The front wall of a small walking robot's torso. It holds two hip servos and ties the frame together. 1,000 a year, indoor use, with falls.

Datum: x from the centreline (+ is the robot's left), z up from the hip shafts, depth back from the wall's inner face.
- Hip servos: shafts at x ±33, 13 mm bosses, M2 threads at (±13, ±7) and (±6, 0), spare ones at (±26, ±7.5), case screws at (±5.5, ±7.5) and (±40.5, ±7.5). A blocked hip gives 2 N m.
- Side plates: inner faces at x ±51.5 from z 44 up; clearance holes at z 52.5 and 67, depth 6.
- Shoulder servos, 20 wide, pass inside the side plates, centred at depth 19.
- M2 threads behind the wall: deck (0, 86.8); waist bracket (−39, 27.4), (−42.6, 34.5); battery door (39.4, 16).
- Deck: top at z 92; its ears fold down inside the side plates to z 81.5, at depth 0.4 to 8.5.
- Circuit modules in front, on M2 studs: (−40, 65), (−18, 65), (−35, 40), (−13, 40), (20, 70), (38, 70).
- Plugs of 16 × 5 mm pass through near (0, 76).
- Legs swing out beside the hips: below z 20, stay within x ±44.

The wall has to take threads at its sides and for the modules, so I use 2 mm aluminium 5052: an M2 thread is then one diameter deep. Laser cutting and bending need no special tool at this number.

If the three screws of one hip servo took the whole 2 N m, the worst would carry 113 N, or 113 / (2 × 2) = 28 MPa on the hole's edge. That is low. A 14 mm hole clears each boss.

Two flanges fold back against the side plates, with tapped holes at z 52.5 and 67. They end at depth 8.5, which leaves the shoulder servos 0.5 mm. Below z 22 the wall is only 43 mm wide each side, then it slants outward, so the legs can swing.

Holes that must meet threads across a bend are 2.6 mm, to take up bending error; those on the servos are 2.4. The 24 × 8 mm window passes the plugs with edging fitted. Two slots near the top are vents.

The part in CadQuery (millimetres):

```python
"""Front plate. x is the brief's x and y is its z; z runs forward from the wall's inner face, so the brief's depth is -z."""

import math

import cadquery as cq

FRAME_T = 2  # sheet of torso frame and shin guards: their tapped holes are one diameter deep
FRAME_R = FRAME_T
FRAME_BEND = FRAME_R + FRAME_T
FRAME_RELIEF = FRAME_T
M2 = 2
M2_CLEAR = 2.4  # ISO 273 medium, in sheet: the powder takes 0.12
M2_PLAY = 2.6  # ISO 273 coarse, where a bend lies between the holes that must meet
CASE_W = 20
CASE_NEAR = 10
OUT_FACE, IDLE_FACE = 18, -20
CASE_HALF = (OUT_FACE - IDLE_FACE) / 2
HORN_FACE = 25.5


def pairs(*points):
    return [(x, side * y) for x, y in points for side in (-1, 1)]


OUT_HOLES = pairs((20, 7)) + [(27, 0)]
NEAR_HOLES = pairs((7, 7.5))
CASE_SCREWS = pairs((-7.5, 7.5), (27.5, 7.5))
BOSS_HOLE = 14
YOKE_H = 25
SIDE_IN = CASE_W / 2 + 0.5  # inner face of a wall beside a servo
HIP_X = 33
SHOULDER_X = 84
TORSO_HALF = SHOULDER_X - YOKE_H - HORN_FACE + OUT_FACE + FRAME_T
FLANK = TORSO_HALF - FRAME_T  # inner face of a side plate
WAIST_LOW, WAIST_HIGH = (HIP_X + CASE_NEAR, 22), (TORSO_HALF, 43)
WAIST_SLANT = math.atan2(WAIST_HIGH[1] - WAIST_LOW[1], WAIST_HIGH[0] - WAIST_LOW[0])
WAIST_HOLES = [(3, 6), (11, 6)]
DOOR_SCREW = (-7, 0.5)
DECK_Z, FRAME_TOP, SIDE_BOTTOM = 92, 90.3, 44
DECK_TAB_W, DECK_TAB_END = 17, 81.5
DECK_SCREW_Z = 86.8  # just below the bend of the deck's tab
SIDE_SCREW_Y = 13
FLANGE_SCREWS_Z = (52.5, 67)
VENT_AT, VENT = (19, 85.5), (30, 2.4)  # slots beside the deck screw
WINDOW, WAY_CORNER = (24, 8), 2
WINDOW_Z = 76
MODULE_X = 29
MODULES = {"voice": ((-MODULE_X, 65), (28, 24)), "music": ((-24, 40), (28, 18)), "radio": ((MODULE_X, 70), (24, 13))}  # place on the front plate, size


def mirrored(*half):
    """The corners of an outline that is symmetric about x = 0, from those of its right half."""
    return [*half, *[(-x, y) for x, y in reversed(half) if x]]


def at_corners(*points):
    """Picks the upright edges at these corners of the right half and at their mirror images."""
    return lambda e: any(math.hypot(abs(e.Center().x) - x, e.Center().y - y) < 0.01 for x, y in points)


def on_hips(points):
    """Points of both hip servos, on the front or back plate."""
    return [(s * (HIP_X - x), y) for s in (-1, 1) for x, y in points]


def on_waist(points, way=1):
    """Points along the slanted edge of the waist and in from it, on the front or back plate; way = -1 gives the edge at the plate's -x."""
    c, n = math.cos(WAIST_SLANT), math.sin(WAIST_SLANT)
    return [(way * (WAIST_LOW[0] + u * c - v * n), WAIST_LOW[1] + u * n + v * c) for u, v in points]


def module_holes(name):
    (x, z), (length, _) = MODULES[name]
    return [(x + s * (length / 2 - 3), z) for s in (-1, 1)]


root, tongue, relief = FLANK - FRAME_BEND, DECK_TAB_W / 2, SIDE_BOTTOM - FRAME_RELIEF
slant_end = WAIST_LOW[0] + (relief - WAIST_LOW[1]) / math.tan(WAIST_SLANT)
pelvis = (WAIST_LOW[0], -SIDE_IN)
waist_end = (slant_end, relief)
shoulder = (root, FRAME_TOP)
tongue_end = (tongue, DECK_Z - 0.5)

plate = (
    cq.Workplane("XY")
    .polyline(mirrored(pelvis, WAIST_LOW, waist_end, (root, relief), shoulder, (tongue, FRAME_TOP), tongue_end))
    .close()
    .extrude(FRAME_T)
)
plate = plate.edges("|Z").filter(at_corners(pelvis)).fillet(2)
plate = plate.edges("|Z").filter(at_corners(WAIST_LOW)).fillet(3)
plate = plate.edges("|Z").filter(at_corners(waist_end, shoulder, tongue_end)).fillet(1)

plate = (
    plate.faces(">Z")
    .workplane(origin=(0, 0, 0))
    .pushPoints(on_waist(WAIST_HOLES, -1) + on_waist([DOOR_SCREW]) + [(0, DECK_SCREW_Z)])
    .hole(M2_PLAY)
    .pushPoints(on_hips([(0, 0)]))
    .hole(BOSS_HOLE)
    .pushPoints(on_hips(OUT_HOLES + NEAR_HOLES + CASE_SCREWS))
    .hole(M2_CLEAR)
    .pushPoints([p for name in MODULES for p in module_holes(name)])
    .hole(M2)
)
vents = cq.Workplane("XY").pushPoints(mirrored(VENT_AT)).slot2D(*VENT).extrude(FRAME_T)
window = (
    cq.Workplane("XY", origin=(0, WINDOW_Z, 0))
    .rect(*WINDOW)
    .extrude(FRAME_T)
    .edges("|Z")
    .fillet(WAY_CORNER)
)
plate = plate.cut(vents).cut(window)

# the two tapped flanges that take the side plates; the shoulder servos pass between those of front and back
top, end = DECK_TAB_END - 0.5, SIDE_IN - CASE_HALF
diagonal = math.sqrt(0.5)
flange = (
    cq.Workplane("XZ", origin=(0, SIDE_BOTTOM, 0))
    .moveTo(root, 0)
    .lineTo(root, FRAME_T)
    .threePointArc((root + FRAME_BEND * diagonal, -FRAME_R + FRAME_BEND * diagonal), (FLANK, -FRAME_R))
    .lineTo(FLANK, end)
    .lineTo(FLANK - FRAME_T, end)
    .lineTo(FLANK - FRAME_T, -FRAME_R)
    .threePointArc((root + FRAME_R * diagonal, -FRAME_R + FRAME_R * diagonal), (root, 0))
    .close()
    .extrude(SIDE_BOTTOM - top)
    .edges("|X")
    .edges("<Z")
    .fillet(1.5)
)
flange_screws = (
    cq.Workplane("YZ")
    .pushPoints([(z, SIDE_SCREW_Y - CASE_HALF) for z in FLANGE_SCREWS_Z])
    .circle(M2 / 2)
    .extrude(TORSO_HALF)
)
flange = flange.cut(flange_screws)

result = plate.union(flange).union(flange.mirror("YZ"))
```
